A 0.4 kg strobe bar hangs under the front edge of a robot's deck, held at both ends. You design the right-hand support, as seen from in front. The bar must be tilted for aiming and then stay put.

Datum: the M5 thread in the bar's end face; x outwards, y rearwards, z up; mm.
- The deck's underside is at z 53.5. Two M4 studs hang from it at x 20, y 18 and 39.
- The deck's front skirt hangs down to z 23, with its inner face at y −1.5.
- The front tyre, 160 across, turns about y 104, z −35, right behind you.

The bar's weight is shared by two supports, so you carry 2 N, many times that over potholes. Rain and road spray. Build rate: 200 a year.

The bar's end needs an upright face and the studs need a level one, so one bend does it. I use 2 mm S235, laser-cut, folded, tumbled and powder-coated black.

The upright plate has a 5.5 hole at the bar's thread. The single screw is both pivot and clamp for aiming. A 22 × 4.5 slot lies below it.

The outline follows the neighbours. Behind the skirt the plate's front edge stays at y 1, 2.5 clear. Below z 19, under the skirt, it widens forwards to y −15 and gives the bar a broader face. The rear edge stays at y 22 down there, at least 3 from the tyre, and steps back to y 47 at the top.

That gives a foot 46 long, which reaches x 29 and takes both studs in 4.5 holes.

The model, in build123d:

```python
"""Right light bracket."""

import math
from build123d import *

CLEAR = {3: 3.4, 4: 4.5, 5: 5.5, 6: 6.6}  # ISO 273, medium
DECK_Z = 170
DECK_T = 1.5
LIGHT_STUD_X, LIGHT_STUD_Y = 174, (202, 223)  # the deck's studs, measured sideways and forwards from the robot's middle
LIGHT_Y = -241
LIGHT_Z = 115
LIGHT_L = 308
ARM_T, ARM_FOOT, ARM_SLOT_Z, ARM_SLOT_L = 2, 29, 101, 22
ARM_OUTLINE = [(-256, 95), (-219, 95), (-219, 152), (-213, 158), (-194, 158), (-194, 164.5), (-240, 164.5), (-240, 134), (-256, 134)]
BOTH = (1, -1)
DOWN = (Align.CENTER, Align.CENTER, Align.MAX)


def folded(points, t):
    """Section of a folded sheet whose middle follows the points; every inside radius is one thickness."""
    points = [Vector(p) for p in points]
    ways = [(b - a).normalized() for a, b in zip(points, points[1:])]
    with BuildSketch() as section:
        with BuildLine():
            faces = []
            for side in BOTH:
                aside = [way.cross(Vector(0, 0, side * t / 2)) for way in ways]
                first = here = points[0] + aside[0]
                for k, corner in enumerate(points[1:-1]):
                    lead = 1.5 * t * math.tan(math.radians(ways[k].get_angle(ways[k + 1]) / 2))
                    start, end = corner - ways[k] * lead + aside[k], corner + ways[k + 1] * lead + aside[k + 1]
                    Line(here, start)
                    TangentArc(start, end, tangent=ways[k])
                    here = end
                faces.append((first, Line(here, points[-1] + aside[-1]) @ 1))
            for ends in zip(*faces):
                Line(*ends)
        make_face()
    return section.sketch


side = 1

t, top = ARM_T, DECK_Z - DECK_T - LIGHT_Z
outline = [(y - LIGHT_Y, z - LIGHT_Z) for y, z in ARM_OUTLINE]
(back, _), (front, _) = outline[5:7]
with BuildPart() as bracket:
    with BuildSketch(Plane.YZ) as plate:
        Polygon(*outline, align=None)
        fillet([v for v in plate.vertices() if v.Y < top - 3 * t - 5], 2)
        Circle(CLEAR[5] / 2, mode=Mode.SUBTRACT)
        with Locations((2, ARM_SLOT_Z - LIGHT_Z)):
            SlotOverall(ARM_SLOT_L, CLEAR[4], mode=Mode.SUBTRACT)
    extrude(amount=t)
    extrude(Plane.XZ.offset(-front) * folded([(t / 2, top - 3 * t), (t / 2, top - t / 2), (ARM_FOOT, top - t / 2)], t), back - front, dir=(0, 1, 0))
    with Locations(*[(LIGHT_STUD_X - LIGHT_L / 2, -y - LIGHT_Y, top) for y in LIGHT_STUD_Y]):
        Cylinder(CLEAR[4] / 2, t, align=DOWN, mode=Mode.SUBTRACT)
    if side < 0:
        mirror(about=Plane.YZ, mode=Mode.REPLACE)

result = bracket.part
```
